In the front face of a three-jaw gripper is an opening over the wedge that drives the jaws. Chips and coolant hit it all day, and a guard is needed there.

From the gripper's axis and front face:
- A round recess, 31.8 mm across and 1.52 mm deep, is there for it. Nothing may stand proud, as parts are gripped just in front.
- Three jaws at 120 degrees pass through the face. Their necks are 7.94 mm wide, and closed they come in to 8.5 mm from the axis. Open they stand at 12.5 mm.
- Midway between the jaws the body has M2 threads at 12 mm radius.
- The wedge comes within 0.3 mm of the recess's floor.
- It need not seal, only keep chips off the wedge, and must come off for cleaning.
- 200 a year.

This is a chip guard with no load, so thin sheet does. I use 304 stainless, 1.52 mm thick, which fills the recess flush and needs no coating against coolant. Laser cutting gives the outline without a tool.

The disc is 31.2 mm across, with 0.3 mm of play all round. Three notches, 8.6 mm wide, start 8 mm from the axis. The closed jaws come in to 8.5 mm, so about half a millimetre stays free in front of them and a third of a millimetre on each side. That is enough to move without rubbing and, while the jaws are closed, narrow enough to hold back most chips.

With the jaws open it is not: each notch then leaves a window of 4.5 by 8.6 mm over the wedge, and chips can fall in. The cover can't fill it, as the jaws need that room to close. So I ask the lathe's programmer to keep the empty jaws fully closed while the lathe cuts, and to open them only to take a part or let it go.

Three M2 countersunk screws sit in the arms between the notches. The 4 mm countersinks bring their heads below the face. The underside is plain, as the wedge comes close behind it.

CAD program (CadQuery, mm):

```python
"""Centre cover; z runs forward from its underside, on the recess's floor, so the gripper's front face is at z = 1.52. The first jaw lies along x."""

import cadquery as cq

JAW_ANGLES = (0, 120, 240)
LID_D = 31.2
LID_T = 1.52
LID_SCREW_R = 12
LID_NOTCH_R = 8
NECK_W = 8

lid = (
    cq.Workplane("XY")
    .circle(LID_D / 2)
    .extrude(LID_T)
    .polarArray(LID_NOTCH_R + LID_D / 4, 0, 360, len(JAW_ANGLES))
    .rect(LID_D / 2, NECK_W + 0.6)
    .cutThruAll()
    .faces(">Z")
    .workplane(origin=(0, 0, LID_T))
    .polarArray(LID_SCREW_R, 60, 360, 3)
    .cskHole(2.2, 4, 90)
)

result = lid
```
